The face of a small drone camera closes a box whose mouth is 15.5 x 9.6 mm inside and 17.6 x 11.7 mm outside; take the datum where the optical axis crosses that mouth. Behind it sits an 8 x 8 mm camera module with its front face 0.7 mm inside the mouth and a 7.6 mm lens barrel reaching 1.0 mm out, and the picture must stay upright. In front, a bright trim frame of 15.8 x 10.9 mm with a 1 mm rim seats 1.1 mm ahead of the mouth and has a key at the middle of each short side, 1.0 mm wide, 2.4 mm high and 0.5 mm deep. Indoor use, 200,000 a year.

This face does the aligning, since module, frame and box all register on it. It is an ABS moulding drawn straight along the optical axis, so lens hole and pockets come from the same two mould halves.

A 15.4 x 9.5 mm plug enters the mouth by 1.3 mm with 0.1 mm of play, which centres the piece for gluing. Across its back runs a channel 8.2 mm wide and 0.6 mm deep. The module's sides fit in it, so the picture cannot turn, and 1 mm of wall remains in front. The lens passes through a 7.8 mm hole.

The outside tapers from the box's outline to 17 x 10.9 mm at the frame's seat. Inside the rim the face is sunk 0.8 mm, so the frame reads as a raised border. Two slots, 0.05 mm larger than the keys all round, place the frame. They reach 7.95 mm to each side of the axis, so a seat 16 mm wide would leave only 0.05 mm of wall on their outer sides, too thin for ABS to fill. At 17 mm the wall is 0.55 mm, and 0.6 mm of the seat shows at each end of the frame.

CAD program (FreeCAD, mm):

```python
"""Camera front. The origin lies on the optical axis, 9.5 mm behind the box's mouth; the camera looks toward -y, and z is up."""

import math
import FreeCAD as App
import Part
from FreeCAD import Vector

WALL = 1.0
DRAFT = 1
SLOPE = math.tan(math.radians(DRAFT))
PLAY = 0.1
CAMERA_W = 17.7
CAMERA_H = 11.8
CAMERA_R = 1.1
CAMERA_Y = (-9.5, 1.2)
FACE_Y = -9.8
BEZEL_Y = -10.6
BEZEL_W = 15.8
BEZEL_H = 10.9
BEZEL_KEY = (2.4, 0.5)  # height, depth
CAMERA_ROOM = (CAMERA_W - 2 * WALL - 0.2, CAMERA_H - 2 * WALL - 0.2)
LENS_D = (7.6, 6.5)
TRUNNION_AT = (-5, 3.8)  # y, z; only y counts here: the box is widest there, and its draft starts from it
MODULE = (8, 4.5)  # square, depth


def tiers(*wires):
    return Part.makeLoft(list(wires), True, True)


def box(x0, x1, y0, y1, z0, z1):
    return Part.makeBox(abs(x1 - x0), abs(y1 - y0), abs(z1 - z0), Vector(min(x0, x1), min(y0, y1), min(z0, z1)))


def both_sides(*solids):
    return [s for solid in solids for s in (solid, solid.mirror(Vector(0, 0, 0), Vector(1, 0, 0)))]


def frame_at(y, width, height, r):
    """A rounded rectangle across the camera's axis."""
    x, z = width / 2, height / 2
    m = r * (1 - math.sqrt(0.5))

    def line(x0, z0, x1, z1):
        return Part.LineSegment(Vector(x0, y, z0), Vector(x1, y, z1)).toShape()

    def arc(x0, z0, x1, z1, x2, z2):
        return Part.Arc(Vector(x0, y, z0), Vector(x1, y, z1), Vector(x2, y, z2)).toShape()

    return Part.Wire([
        line(-x + r, -z, x - r, -z),
        arc(x - r, -z, x - m, -z + m, x, -z + r),
        line(x, -z + r, x, z - r),
        arc(x, z - r, x - m, z - m, x - r, z),
        line(x - r, z, -x + r, z),
        arc(-x + r, z, -x + m, z - m, -x, z - r),
        line(-x, z - r, -x, -z + r),
        arc(-x, -z + r, -x + m, -z + m, -x + r, -z),
    ])


def camera_shell(y, wall):
    lean = abs(y - TRUNNION_AT[0]) * 0.6 * SLOPE
    return frame_at(y, CAMERA_W - 2 * (wall + lean), CAMERA_H - 2 * (wall + lean), max(CAMERA_R - wall - lean, 0.3))


def bezel_keys(play=0):
    height, depth = BEZEL_KEY
    return both_sides(box(BEZEL_W / 2 - WALL - play, BEZEL_W / 2 + play, BEZEL_Y - 0.2, BEZEL_Y + depth + play, -height / 2 - play, height / 2 + play))


front = CAMERA_Y[0]
# the seat is wider than the frame, to leave a wall outside the keys' slots
cover = tiers(camera_shell(front, 0), frame_at(BEZEL_Y, BEZEL_W + 1.2, BEZEL_H, CAMERA_R))
cover = cover.fuse(tiers(frame_at(front - 0.1, CAMERA_ROOM[0] - PLAY, CAMERA_ROOM[1] - PLAY, 0.4), frame_at(FACE_Y + WALL + 0.6, CAMERA_ROOM[0] - 2 * PLAY, CAMERA_ROOM[1] - 2 * PLAY, 0.4)))
opening = Part.Face(frame_at(FACE_Y, BEZEL_W - 2 * WALL, BEZEL_H - 2 * WALL, 0.3))
cover = cover.cut(opening.extrude(Vector(0, -2, 0)))
# pocket that keys the camera module
cover = cover.cut(box(-MODULE[0] / 2 - PLAY, MODULE[0] / 2 + PLAY, FACE_Y + WALL, 0, -6, 6))
cover = cover.cut(Part.makeCylinder(LENS_D[0] / 2 + PLAY, 12, Vector(0, 0, 0), Vector(0, -1, 0)))
for key in bezel_keys(PLAY / 2):
    cover = cover.cut(key)

result = cover.removeSplitter()
Part.show(result)
```
